Please design the chuck for the largest substrates of a benchtop spin coater: 100 mm wafers, 0.525 mm thick with a 32.5 mm flat, and glass discs of 60 g. Suction of 60 to 85 kPa holds them at up to 8,500 rpm.

Heights are in mm from the chuck's seat, the spindle's 13 mm shoulder. The nose above it is 9.97 thick and 15 high, with a suction bore, an O-ring at 5 and a 3 mm slot for a 2.5 × 18 drive pin at 10. The substrate lies at 19.5. Hands push it on with up to 150 N.

Underneath are the bowl's neck (40 across, top at −13.4), its nut (38, top at −8.4) and a slinger (25.5, top at −0.5). Drips must fall outside the neck.

The face takes 25 N sideways. Its inertia may reach 7 × 10⁻⁵ kg m². Resist, acetone and isopropanol wet it. Yearly need: 500.

A wafer must cover every groove, also at its flat, which lies 47.3 mm from the centre. A 90 mm face stays 2.3 mm inside it. The grooves end at 83 mm, and 60 kPa on that circle holds with 325 N, so 25 N sideways needs friction of only 0.08. 

The chuck is turned from 6061 aluminium, lapped, anodised and balanced. A plain 5 mm disc would have ½ × 0.086 × 0.045² = 8.7 × 10⁻⁵ kg m², over the limit, so it thins from 5 mm at the hub to 2 mm at the rim.

The 10 mm socket is 15.5 mm deep. That leaves 0.5 mm above the nose, so the chuck seats on the shoulder. The pin lies on the vacuum side of the O-ring and is pressed into a tight 2.48 mm hole.

A 46 mm skirt with a sloping roof hangs 3.1 mm below the nut's top and sheds drips outside the neck.

The model, in build123d:

```python
"""Chuck. z = 0 is the floor of its socket, 15.5 above the seat on the spindle's shoulder."""

import math
from build123d import *

EDGE = 0.3  # broken edges
PORT_D = 3
CHUCK_D, CHUCK_RIM, CHUCK_LAND = 90, 2, 3.5  # wafer chuck 100, 2.3 inside the wafer's flat; 60 kPa hold with 325 N
CHUCK_FACE, CHUCK_DISC, CHUCK_WAIST, CHUCK_BORE_L = 4, 5, 20, 15.5
CHUCK_SKIRT_D, CHUCK_SKIRT_WALL, CHUCK_SKIRT_H = 46, 1.5, 13
CHUCK_SKIRT_DROP, CHUCK_SKIRT_RISE = 11.5, 2
CHUCK_HEM_Z, CHUCK_DISC_Z = -CHUCK_BORE_L - CHUCK_SKIRT_DROP, CHUCK_FACE - CHUCK_DISC
CHUCK_ROOF_Z = CHUCK_HEM_Z + CHUCK_SKIRT_H + CHUCK_SKIRT_RISE
PIN_Z = -5.5
PIN_HOLE = 2.48
GROOVE_W, GROOVE_DEPTH, GROOVE_PITCH = 1.5, 0.5, 7
GROOVE_SPOKES, GROOVE_WELL = 6, 5
SPINDLE_LEAD_W = 0.5
SPINDLE_LEAD_L = 1.2
SOCKET_D = 10


def outline(corners):
    """A sketch through corners (x, y), each rounded if it has a third number."""
    with BuildSketch() as sketch:
        Polygon([corner[:2] for corner in corners], align=None)
        for x, y, radius in (corner for corner in corners if len(corner) == 3):
            fillet(sketch.vertices().sort_by_distance((x, y))[0], radius)
    return sketch.face()


def bevel(d, z, across, along):
    """The two corners of a chamfer where diameter d meets the face at z: on the face, then on the diameter."""
    return [(d / 2 + across, z), (d / 2, z + along)]


CHUCK_HEM = bevel(CHUCK_SKIRT_D, CHUCK_HEM_Z, -EDGE, EDGE)
CHUCK_ROOF = [(CHUCK_SKIRT_D / 2, CHUCK_HEM_Z + CHUCK_SKIRT_H), (CHUCK_WAIST / 2, CHUCK_ROOF_Z)]
CHUCK_RECESS = [(CHUCK_SKIRT_D / 2 - CHUCK_SKIRT_WALL, z) for z in (CHUCK_HEM_Z, -CHUCK_BORE_L)]
CHUCK_SOCKET = [*bevel(SOCKET_D, -CHUCK_BORE_L, SPINDLE_LEAD_W, SPINDLE_LEAD_L), (SOCKET_D / 2, 0)]


def groove_radii(d, land):
    """The rings on a face of d, from its outer land inward."""
    outer = d / 2 - land - GROOVE_W / 2
    return [outer - k * GROOVE_PITCH for k in range(math.ceil((outer - GROOVE_WELL) / GROOVE_PITCH))]


d = CHUCK_D
rim = CHUCK_RIM
land = CHUCK_LAND

rings = groove_radii(d, land)
with BuildPart() as chuck:
    disc = [(CHUCK_WAIST / 2, CHUCK_DISC_Z), (d / 2, CHUCK_FACE - rim), (d / 2, CHUCK_FACE), (0, CHUCK_FACE), (0, 0)]
    revolve(Plane.XZ * outline(CHUCK_HEM + CHUCK_ROOF + disc + CHUCK_SOCKET[::-1] + CHUCK_RECESS[::-1]), Axis.Z)
    chamfer(chuck.edges().filter_by(GeomType.CIRCLE).sort_by(Axis.Z)[-1], EDGE)
    Hole(PORT_D / 2)
    with BuildSketch(Plane.XY.offset(CHUCK_FACE)):
        for radius in rings:
            Circle(radius + GROOVE_W / 2)
            Circle(radius - GROOVE_W / 2, mode=Mode.SUBTRACT)
        with PolarLocations(max(rings) / 2, GROOVE_SPOKES):
            Rectangle(max(rings), GROOVE_W)
        Circle(GROOVE_WELL / 2)
    extrude(amount=-GROOVE_DEPTH, mode=Mode.SUBTRACT)
    with Locations(Pos(0, 0, PIN_Z) * Rot(90, 0, 0)):
        Hole(PIN_HOLE / 2)

result = chuck.part
```
